On the left side of a cleanroom wafer sorter, a post must join the side rails, back the meeting edges of two outer panels and carry its share of a 1300 kg machine, at worst a quarter, 3200 N. From the post's centre line at its foot, with x outwards and y rearwards, it stands on an 80 mm square stainless foot plate with R10 corners; 50 mm stainless rails, from x −40 to +10, end at y −60 with tops at heights 50 and 1428 mm, and start again at y +60 with tops at 50, 712 and 1428 mm; the roof lies at 1733.5 mm, and the panels lie at x +40, with M4 holes at heights 67, 867 and 1667 mm in rows at y −27 and +28. It is wiped weekly with diluted alcohol; 20 are needed a year.

Five rails, two panel edges and a foot plate meet on this post. A sawn length of 304 stainless box tube, 80 × 120 mm and 1733.5 mm long, welds to its stainless neighbours and bears the weekly wiping.

The 120 mm fills the space between the front and rear rails, and gives one flat face to both rows of panel screws, which lie 55 mm apart. The 80 mm reaches from the rails' inner faces out to the panels.

The wall is 4 mm because the six M4 holes are tapped straight through it: 4 / 0.7 = 5.7 pitches of thread, and no nuts inside a long tube.

Strength decides little. Only the two side walls rest on the foot plate, over about 2 × 70 × 4 = 560 mm², so 3200 N presses there with 6 MPa.

CAD program (build123d, mm):

```python
"""Left middle post.

Origin on the floor, under the middle of the cabinet's front; x to the right, y rearwards, z up.
The post's centre line stands at x -1170, y 672 and its foot at z 110; outwards is -x.
"""

import math
from collections import namedtuple
from build123d import *

UP = (0, 0, 1)
RIGHT = (1, 0, 0)
FRONT = (0, -1, 0)
BACK = (0, 1, 0)
CUT = Mode.SUBTRACT


def grid(*axes):
    """Every point with one of the given values on each axis."""
    xs, ys, zs = (a if isinstance(a, (tuple, list)) else (a,) for a in axes)
    return [(x, y, z) for x in xs for y in ys for z in zs]


def row(count, pitch, middle=0):
    return [middle + (k - (count - 1) / 2) * pitch for k in range(count)]


def seat(at, up=UP, along=None):
    """The place of a unit: its origin at `at`, its z along `up`, its x along `along`."""
    return Plane(at, x_dir=along or (BACK if abs(up[0]) > 0.9 else RIGHT), z_dir=up).location


def point(place, at):
    return tuple(round(v, 4) for v in (place * Pos(*at)).position)


def heading(place, way):
    return tuple(round(v, 6) for v in (place * Pos(*way)).position - place.position)


class Screws(namedtuple("Screws", "d length grip way heads kind", defaults=["Cap"])):
    """A pattern of like screws: thread, length, what they pass before the thread begins, the way they go in, and where their heads bear."""

    def on(self, *places):
        return self._replace(way=heading(places[0], self.way), heads=[point(p, h) for p in places for h in self.heads])

    @property
    def mouths(self):
        return [tuple(Vector(head) + Vector(self.way) * self.grip) for head in self.heads]


SHEET = 1.5
Thread = namedtuple("Thread", "pitch clear coarse head key")
METRIC = {3: Thread(0.5, 3.4, 3.6, 5.5, 2.5), 4: Thread(0.7, 4.5, 4.8, 7, 3), 5: Thread(0.8, 5.5, 5.8, 8.5, 4), 6: Thread(1, 6.6, 7, 10, 5), 8: Thread(1.25, 9, 10, 13, 6),
          10: Thread(1.5, 11, 12, 16, 8), 12: Thread(1.75, 13.5, 14.5, 18, 10), 16: Thread(2, 17.5, 18.5, 24, 14)}
HALF_W = 1210
BASE_Z = 110
ROOF_Z = 1845
WALL = 3
TUBE_R = 5
TAP_WALL = 4
FRAME_TOP = ROOF_Z - SHEET
INNER_X = 1130
MID_POST_YS = (612, 732)
LEAD_HOLE = 25
POST_WAY_X = 1150
LEFT_PANELS = (((30, 670), (50, 645)), ((674, 1460), (700, 1440)))  # from and to, and their screws' rows


def left_screws(k):
    return Screws(4, 8, SHEET, RIGHT, grid(-HALF_W - SHEET, LEFT_PANELS[k][1], row(3, 800, (BASE_Z + FRAME_TOP) / 2)), "Button")


SKETCH_PLANES = {"X": (Plane.YZ, RIGHT), "Y": (Plane.XZ, BACK), "Z": (Plane.XY, UP)}


def outline(corners):
    """A sketch face through corners (u, v) or (u, v, radius); a negative radius is a chamfer."""
    spots, stations = [Vector(*c[:2]) for c in corners], []
    for k, corner in enumerate(corners):
        here = spots[k]
        if len(corner) < 3 or not corner[2]:
            stations.append([here])
            continue
        back, on = (spots[k - 1] - here).normalized(), (spots[(k + 1) % len(spots)] - here).normalized()
        if corner[2] < 0:
            stations.append([here - back * corner[2], here - on * corner[2]])
            continue
        half = math.acos(back.dot(on)) / 2
        leg, rise = corner[2] / math.tan(half), corner[2] / math.sin(half) - corner[2]
        stations.append([here + back * leg, here + (back + on).normalized() * rise, here + on * leg])
    edges = []
    for station, following in zip(stations, stations[1:] + stations[:1]):
        if len(station) > 1:
            edges.append(Edge.make_three_point_arc(*station) if len(station) == 3 else Edge.make_line(*station))
        if (following[0] - station[-1]).length > 1e-6:
            edges.append(Edge.make_line(station[-1], following[0]))
    return Face(Wire(edges))


def rect(us, vs, radius=0):
    return [(us[0], vs[0], radius), (us[1], vs[0], radius), (us[1], vs[1], radius), (us[0], vs[1], radius)]


def pad(axis, sketch, span, mode=Mode.ADD):
    """Extrudes a sketch over span along an axis; its u and v are y, z for X; x, z for Y; x, y for Z."""
    plane, way = SKETCH_PLANES[axis]
    face = sketch if isinstance(sketch, Face) else outline(sketch)
    extrude(face.moved(Pos(Vector(way) * min(span)) * plane.location), abs(span[1] - span[0]), dir=way, mode=mode)


def boss(d, length, places, way=UP, mode=Mode.ADD):
    with Locations(*[seat(at, way) for at in places]):
        Cylinder(d / 2, length, align=(Align.CENTER, Align.CENTER, Align.MIN), mode=mode)


def bore(d, length, places, way=UP):
    boss(d, length, places, way, CUT)


def tapped_holes(screws, through=0):
    """Blind holes are tapped 1.5 pitches past the tip and drilled 2 further."""
    pitch = METRIC[screws.d].pitch
    depth = through or screws.length - screws.grip + 1.5 * pitch
    bore(screws.d, depth, screws.mouths, screws.way)
    if not through:
        bore(screws.d - pitch, depth + 2 * pitch, screws.mouths, screws.way)


def box_tube(axis, us, vs, span, radius=TUBE_R, wall=WALL):
    pad(axis, rect(us, vs, radius), span)
    pad(axis, rect((us[0] + wall, us[1] - wall), (vs[0] + wall, vs[1] - wall), radius - wall), span, CUT)


inner = INNER_X
ys = MID_POST_YS
lead_zs = ()
radius = TUBE_R

with BuildPart() as post:
    box_tube("Z", (-HALF_W, -inner), ys, (BASE_Z, FRAME_TOP), radius, TAP_WALL)
    for k in range(len(LEFT_PANELS)):
        tapped_holes(left_screws(k), TAP_WALL)
    for z in lead_zs:  # holes for leads; this post has none
        bore(LEAD_HOLE, TAP_WALL, [(-POST_WAY_X, ys[1], z)], FRONT)

result = post.part
```
